- Two of these hold three lines against a motor that turns with them inside a robot's hull.
- The motor is 30 mm across. The lines run along it at 45, 90 and 135 degrees round its axis; the thickest is a 4 mm water tube, the others are cables of 3.5 and 2 mm.
- A second motor, 40 mm across, stands still beside it, 41.9 mm from axis to axis. The lines and whatever holds them pass under it at every turn.
- The lines must be able to slide lengthwise a little.
- Load: only their drag, over 400 degrees of slow turning.
- Dry gas, warm motor, no access once the hull is closed.
- 40 a year.

Between the two motors everything must stay within 41.9 − 20 = 21.9 mm of the turning axis. A 4 mm tube lying on the motor already reaches 19 mm, which leaves 2.9 mm above it. A small cable tie would still pass, with its head on the side of the motor that has no lines, where there is 6.9 mm. But pulled tight it grips the lines, and they must slide.

The clip is a plain ring, 41 mm outside and 8 mm wide, that slides over the motor and is bonded there. It leaves 1.4 mm to the fixed motor. Three slots, 4.2 mm wide, open into its 30.1 mm bore at the lines' angles. Each line lies between motor and ring, under 1.2 mm of plastic, and can slide.

Slots that open inward are awkward to mill in so thin a ring, and a mould would never pay for 40 pieces. Printed from PA12 powder they cost nothing extra. The plastic is tough enough for the thin bridges and doesn't cut into cable sheaths. A powder print can be 0.3 mm off, though, which is more than the play of 0.1 mm on the motor and 0.2 mm on the tube. So after printing, the bore is opened until the ring slides over the motor, and the slots are filed until a piece of the 4 mm tube slides freely, before the ring is bonded.

The part in CadQuery (millimetres):

```python
"""Cable clip. It holds the three lines down on the lift motor (30 mm), clear of the roll motor (40 mm) that they pass under.
z runs along the lift motor's axis and y points down, so the lines' angles are negative here."""

import math
import cadquery as cq

WIRE_ANGLES = (45, 90, 135)
CLIP_D = 41
CLIP_W = 8
LINE_D = 4
LIFT_MOTOR_D = 30
LINE_R = (LIFT_MOTOR_D + LINE_D) / 2 + 0.2


def polar(r, angle):
    return r * math.cos(math.radians(angle)), r * math.sin(math.radians(angle))


clip = (
    cq.Workplane("XY")
    .circle(CLIP_D / 2)
    .circle(LIFT_MOTOR_D / 2 + 0.05)
    .extrude(CLIP_W)
)
for angle in WIRE_ANGLES:
    slot = (
        cq.Workplane("XY")
        .pushPoints([polar(LINE_R - LINE_D / 2, -angle)])
        .slot2D(LINE_D + LINE_D + 0.2, LINE_D + 0.2, -angle)
        .extrude(CLIP_W)
    )
    clip = clip.cut(slot)

result = clip
```
